Job: a small servomotor with a planetary head turns a robot's forearm through one last spur pair. This is the gear on the motor.

Distances in mm from the motor's flange face:
- Shaft: 12 across, 30 long, with a 4 mm key from 8 to 28.
- Mating wheel: module 1, 88 teeth, 20°, hardened, face from 16 to 28, at a centre distance of 55.
- The motor hangs on a 14 mm plate with a 32.3 hole round the shaft. Motor and gear must come out through that hole together.
- Torque: 10 N m rated, 16 N m peak, reversing at every move.
- Grease, no oil bath. 1,000 a year.

With 88 teeth on the wheel and 55 mm between centres, 22 teeth remain. They measure 24 mm over the tips, so the gear passes the 32.3 mm hole and a fitter can pull the motor without taking the gear off.

The teeth carry 16 / 0.011 = 1.45 kN at peak, about 370 MPa at the root on 12 mm of face. I make the gear from 16MnCr5, hobbed and case-hardened. The case has to be thin, because only 1.7 mm of steel lies between the keyway's corner and the tooth root.

A 19 mm hub reaches back into the plate's hole and doubles the grip on the shaft to 24 mm. The keyway is broached right through. The bore is ground after hardening and slides on. Retaining compound fills the fit, so the key doesn't hammer when the drive reverses.

The part in FreeCAD (millimetres):

```python
"""Axis 4 pinion. The motor's flange face lies on z = -128, and its shaft points to -z."""

import math
import FreeCAD as App
import Part
from FreeCAD import Vector


def polar(radius, angle):
    return Vector(radius * math.cos(math.radians(angle)), radius * math.sin(math.radians(angle)), 0)


EDGE = 0.5  # lead-in on turned edges
BACKLASH = 0.02  # off each tooth, in modules
WRIST_STAGE = (1, 22, 88)
SERVO_SHAFT = 12
SERVO_KEY, SERVO_KEYWAY = 4, 7.8  # width, and the keyway's floor from the axis: DIN 6885
MOTOR_PLATE = (-142, -128)
WRIST_GEARS = {4: (-156, -144), 5: (-170, -160), 6: (-188, -178)}


def revolved(points, radial):
    """Revolves a section of (radius, z), drawn on the side of the axis that radial points to."""
    section = [radial * r + Vector(0, 0, z) for r, z in points]
    face = Part.Face(Part.makePolygon(section + section[:1]))
    return face.revolve(Vector(0, 0, 0), Vector(0, 0, 1), 360)


def keyway(width, floor, start, end):
    """A hub's keyway toward +x, DIN 6885."""
    return Part.makeBox(floor, width, end - start, Vector(0, -width / 2, start))


def half_tooth(module, teeth, radius, thinner=BACKLASH):
    """Half the angle, in radians, that a 20 degree involute tooth takes at this radius."""
    involute = lambda a: math.tan(a) - a
    base = module * teeth / 2 * math.cos(math.radians(20))
    return (math.pi / 2 - thinner) / teeth + involute(math.radians(20)) - involute(math.acos(min(base / radius, 1)))


def tip_d(module, teeth):
    return module * (teeth + 2)


def cut_teeth(blank, module, teeth, start, end):
    """Cuts spur teeth into a blank; one tooth stands on +x."""
    pitch_r = module * teeth / 2
    root, tip = pitch_r - 1.25 * module, pitch_r + 1.05 * module
    foot = pitch_r * math.cos(math.radians(20))

    def at(r, side, k):
        p = polar(r, 360 * k / teeth + side * math.degrees(half_tooth(module, teeth, r)))
        return p + Vector(0, 0, start)

    edges = []
    for k in range(teeth):
        rising = [at(foot + (tip - foot) * n / 6, -1, k) for n in range(7)]
        falling = [at(foot + (tip - foot) * n / 6, 1, k) for n in range(6, -1, -1)]
        flanks = []
        for points in (rising, falling):
            curve = Part.BSplineCurve()
            curve.interpolate(points)
            flanks.append(curve.toShape())
        edges += [
            Part.makeLine(at(root, -1, k), rising[0]),
            flanks[0],
            Part.makeLine(rising[-1], falling[0]),
            flanks[1],
            Part.makeLine(falling[-1], at(root, 1, k)),
            Part.makeLine(at(root, 1, k), at(root, -1, (k + 1) % teeth)),
        ]
    toothed = Part.Face(Part.Wire(edges)).extrude(Vector(0, 0, end - start))
    ring = Part.makeCylinder(tip + module, end - start, Vector(0, 0, start)).cut(toothed)
    return blank.cut(ring)


axis = 4

module, teeth = WRIST_STAGE[:2]
start, shoulder = WRIST_GEARS[axis]
end = MOTOR_PLATE[1] - 4
gear_r, hub_r, bore_r = tip_d(module, teeth) / 2, 19 / 2, SERVO_SHAFT / 2

# The blank's seam lies on +y, in a gap between two teeth
blank = revolved([
    (0, start),
    (gear_r - EDGE, start),
    (gear_r, start + EDGE),
    (gear_r, shoulder - EDGE),
    (gear_r - EDGE, shoulder),
    (hub_r, shoulder),
    (hub_r, end - EDGE),
    (hub_r - EDGE, end),
    (0, end),
], Vector(0, 1, 0))

# The bore's seam lies on +x, where the keyway takes it away
bore = revolved([
    (0, start),
    (bore_r + EDGE, start),
    (bore_r, start + EDGE),
    (bore_r, end - EDGE),
    (bore_r + EDGE, end),
    (0, end),
], Vector(1, 0, 0))

pinion = cut_teeth(blank, module, teeth, start, shoulder)
pinion = pinion.cut(bore)
pinion = pinion.cut(keyway(SERVO_KEY, SERVO_KEYWAY, start, MOTOR_PLATE[1]))

result = pinion
Part.show(result)
```
